Design the removable top of an oil-filled box that works 15 m under water. Two people must be able to lift it off.

From the middle of the box, x to the rear, in mm: the box is 790 x 626 outside with corners bevelled by 50, and its flat rim reaches 39 inward. The rim has M8 threads at x ±81 and ±243 with y ±290, at x ±372 with y 0 and ±145, and at x ±352 with y ±270. A 4 mm rubber gasket lies on it. Two 6 mm ribs welded underneath stand at x -237 and 68.

On top come a camera's foot, with two M8 screws at x 341, y ±28, an M12 cable gland at x 291, y 0, and an M8 x 1 bleed plug at x -334, y 252.

The oil is 0.2 bar above the water, or 0.6 after a burst. Hoses drag across the top. 40 a year.

The lid has to stay flat enough to seal, so the bays between its supports set the thickness. The widest is 299 mm clear. At 0.6 bar an 8 mm strip sees 0.75 × 0.06 × 299² / 8² = 63 MPa, far below S355's yield. The plate weighs 30 kg, which two people can lift.

It is laser cut to 780 x 616 mm, 5 mm inside the box's edge all round. Corners of 80 mm radius keep it inside the bevels too.

The 18 screw holes are countersunk to 18 mm, so no head stands up to catch a hose. At 0.6 bar the whole lid lifts with 29 kN, or 1.6 kN a screw, which M8 holds easily.

The camera's screws come from below through 9 mm holes. Gland and bleed plug sit in the plate itself. The laser leaves the upper and lower edges sharp, so both are broken by 0.4 mm all round: hands and hoses meet the upper one, and two people lift the 30 kg by the lower.

The model, in build123d:

```python
"""Lid. The middle of the box is at x = 177, y = 0, and the lid's underside is z = 0."""

from itertools import pairwise
from math import atan2, cos, degrees, dist, radians, sin, tan
from build123d import *

CLEAR = {4: 4.5, 5: 5.5, 6: 6.6, 8: 9, 10: 11, 12: 13.5, 16: 17.5}
EDGE_BREAK = 0.4  # on cut edges that a hand meets
PLUG_D = 8


def polar(r, angle, centre=(0, 0)):
    return (centre[0] + r * cos(radians(angle)), centre[1] + r * sin(radians(angle)))


def heading(a, b):
    return degrees(atan2(b[1] - a[1], b[0] - a[0]))


def grid(xs, ys):
    return [(x, y) for x in xs for y in ys]


BOX_FRONT = -218
BOX_REAR = 572
BOX_Y = 313
LID_T = 8
LID_R = 80
LID_INSET = 5
LID_EDGE, BOX_MID = 23, (BOX_FRONT + BOX_REAR) / 2
LID_SCREWS = (grid([BOX_MID + 162 * k for k in (-1.5, -0.5, 0.5, 1.5)], (LID_EDGE - BOX_Y, BOX_Y - LID_EDGE))
              + grid((BOX_FRONT + LID_EDGE, BOX_REAR - LID_EDGE), (-145, 0, 145)) + grid((BOX_FRONT + 43, BOX_REAR - 43), (43 - BOX_Y, BOX_Y - 43)))
LID_SINK = 18
BLEED = (-157, 252)
CAMERA_X = 518
PEDESTAL_BOLT = 28
CAMERA_GLAND_X = 468


def face_of(steps):
    """A face through (start, middle of an arc or None, end) steps, with straight lines between them."""
    edges = []
    for (a, mid, b), (c, _, _) in pairwise([*steps, steps[0]]):
        if mid:
            edges.append(Edge.make_three_point_arc(a, mid, b))
        if dist(b, c) > 1e-4:
            edges.append(Edge.make_line(b, c))
    face = Face(Wire(edges))
    return face if face.normal_at().Z > 0 else -face


def turn_at(a, b, c):
    return (heading(b, c) - heading(a, b) + 180) % 360 - 180


def rounded(points):
    """A polygon of (x, y) or (x, y, corner radius)."""
    steps = []
    for a, b, c in zip([points[-1], *points], points, [*points[1:], points[0]]):
        r, turn, way = (b[2] if len(b) > 2 else 0), turn_at(a, b, c), heading(a, b)
        start, hand = polar(-r * tan(radians(abs(turn) / 2)), way, b), 90 if turn > 0 else -90
        centre = polar(r, way + hand, start)
        steps.append((start, polar(r, way - hand + turn / 2, centre) if r else None, polar(r, way - hand + turn, centre)))
    return face_of(steps)


def box_outline(edge, r):
    front, rear, half = BOX_FRONT + edge, BOX_REAR - edge, BOX_Y - edge
    return rounded([(front, -half, r), (rear, -half, r), (rear, half, r), (front, half, r)])


with BuildPart() as piece:
    extrude(box_outline(LID_INSET, LID_R), amount=LID_T)
    chamfer(piece.edges().filter_by(Plane.XY), EDGE_BREAK)  # the outer edge, above and below
    with Locations(*[(x, y, LID_T) for x, y in LID_SCREWS]):
        CounterSinkHole(CLEAR[8] / 2, LID_SINK / 2, counter_sink_angle=90)
    with Locations(*grid([CAMERA_X], (-PEDESTAL_BOLT, PEDESTAL_BOLT))):
        Hole(CLEAR[8] / 2)
    with Locations((CAMERA_GLAND_X, 0)):
        Hole(6)
    with Locations(BLEED):
        Hole(PLUG_D / 2)

result = piece.part
```
